In the lift of a pallet robot, an actuator pushes forward with up to 14 kN. Its rear anchor stands in a steel channel whose floor is only 3 mm thick. Your piece goes between the two and spreads the load.

y runs rearward from the anchor's pin, x across the channel.
- Channel: floor flat from x = -64 to 64, walls just beyond. Its underside can't be reached.
- Anchor: foot 50 wide, from y = -18 to 64, with the pin 27 mm above it. Four M8 screws pass down through it at x = ±15, y = 34 and 52, and stick out 9 mm below the foot.

The anchor is pushed rearward and tips over its rear edge. Dry, indoors. Two per robot, 800 a year.

14 kN at 27 mm above the foot is 378 N m, tipping the anchor over its rear edge. The two front screws, 30 mm from that edge, then pull with about 5.4 kN each. A 3 mm floor would bulge under that, and nuts can't be fitted from below.

So the pad is 10 mm S355 with M8 threads. The screws engage over 9 mm and still end 1 mm above the channel's floor. It is laser cut, then drilled and tapped before it is welded in.

It fills the floor's whole 128 mm of flat width, so its side welds lie next to the channel's walls, which can carry the force. In front it ends flush with the anchor. At the rear it runs on to y = 100, 36 mm past the edge that presses down.

The model, in CadQuery:

```python
"""Anchor pad."""

import cadquery as cq

CHANNEL_T = 3
CHANNEL_W = 140
CHANNEL_FLAT = CHANNEL_W - 4 * CHANNEL_T
ANCHOR_PAD_T = 10
ANCHOR_SCREWS = [(x, y) for x in (-15, 15) for y in (34, 52)]


def make_anchor_pad():
    """Leads the actuator's 14 kN out to the channel's walls."""
    v0, v1 = -18, 100
    return (
        cq.Workplane("XY")
        .center(0, (v0 + v1) / 2)
        .rect(CHANNEL_FLAT, v1 - v0)
        .extrude(ANCHOR_PAD_T)
        .edges("|Z")
        .fillet(4)
        .cut(
            cq.Workplane("XY")
            .pushPoints(ANCHOR_SCREWS)
            .circle(8 / 2)
            .extrude(ANCHOR_PAD_T)
        )
    )


result = make_anchor_pad()
```
